Two fans draw outside air through the rear wall panel of a camera cabin on a field machine. This part keeps rain and direct daylight out of them. Datum: the panel's vertical middle line and the fans' centre height.

- Fan openings: 168 mm across, 92 mm to either side.
- Together they move about 400 m³/h, through a filter mat on each.
- The panel's own 4.8 mm tapping screws pass 204 mm to either side, at 21 mm above and 219 mm below the fans' centres. No new holes may be made in the panel.
- A separate flat lid closes the top, 105 mm above the centres.
- The foam edge round the panel begins 221 mm from the middle line, and fixed parts pass 81 mm from the panel as the cabin rises. Stay within both.
- Quantity: four a year.

Air has to enter from below, so that rain would have to rise to reach the fans. A bent channel, open at the bottom, does this with one sheet of 5052-H32, 2 mm thick, laser-cut and folded four times.

The channel is 380 mm wide outside and covers both openings, which span 352 mm. It stands 60 mm off the panel. Inside, that leaves 376 × 58 mm for the air, which enters at about 5 m/s. More depth would slow it, but the fixed parts are near. Drizzle falls at about 2 m/s or less and a 1 mm raindrop at about 4 m/s, so this air can carry both up. The channel alone doesn't keep such fine rain out; the filter mats have to catch it.

It is 340 mm high and ends 151 mm below the fan openings, so light and splashes have no straight way in from behind.

Flanges reach out to 220 mm, just inside the foam edge. Four 6 mm holes in them go under the panel's own screws. The screw heads clear the bends by about 7 mm.

The model, in CadQuery:

```python
"""Fan hood. z is the height above the ground with the cabin down; the fans' centres lie at z = 1610."""

import cadquery as cq


def grid(xs, ys):
    return [(x, y) for x in xs for y in ys]


def row(count, pitch, middle=0):
    return [middle + (k - (count - 1) / 2) * pitch for k in range(count)]


TAPPING_CLEAR = 6
CABIN_MID_Z = 1511
OPENING_H = 948
POST_X = 295
POST_W = 136
CORNER_Y = 260
PANEL_T = 2
PANEL_SCREW_EDGE = 23
PANEL_SCREW_Z = row(8, 240)
MID_OPENING = 2 * POST_X - POST_W
END_OPENING = 2 * CORNER_Y
END_SCREW_Y = row(3, 160)  # along the top and bottom of an end panel
FAN_HOOD, FAN_HOOD_Z = (190, 220, 60), (1375, 1715)  # half widths of hood and flanges, and depth; it is open below


def edge_screws(opening):
    return END_SCREW_Y if opening == END_OPENING else row(2, opening / 2)


def panel_screws(opening):
    """The screws round a panel, from its middle."""
    return grid(row(2, opening - 2 * PANEL_SCREW_EDGE), PANEL_SCREW_Z) + grid(edge_screws(opening), row(2, 2 * (OPENING_H - PANEL_SCREW_EDGE)))


FAN_HOOD_SCREWS = [(x, z) for x, z in panel_screws(MID_OPENING) if FAN_HOOD_Z[0] < CABIN_MID_Z + z < FAN_HOOD_Z[1]]

(side, flange, deep), (low, top) = FAN_HOOD, FAN_HOOD_Z
half = [
    (side - PANEL_T, deep - PANEL_T),
    (side - PANEL_T, 0),
    (flange, 0),
    (flange, PANEL_T),
    (side, PANEL_T),
    (side, deep),
]

# the panel lies at y = 0
hood = (
    cq.Workplane("XY", origin=(0, 0, low))
    .polyline(half + [(-x, y) for x, y in half[::-1]])
    .close()
    .extrude(top - low)
)

# the bends, inside and outside
bends = hood.edges("|Z").filter(lambda e: abs(e.Center().x) < side + 1)
inner = bends.filter(lambda e: 1 < e.Center().y < deep - 1)
hood = inner.fillet(PANEL_T)
bends = hood.edges("|Z").filter(lambda e: abs(e.Center().x) < side + 1)
outer = bends.filter(lambda e: e.Center().y < 1 or e.Center().y > deep - 1)
hood = outer.fillet(2 * PANEL_T)

screw_holes = (
    cq.Workplane("XZ", origin=(0, 0, CABIN_MID_Z))
    .pushPoints(FAN_HOOD_SCREWS)
    .circle(TAPPING_CLEAR / 2)
    .extrude(-PANEL_T)
)

result = hood.cut(screw_holes)
```
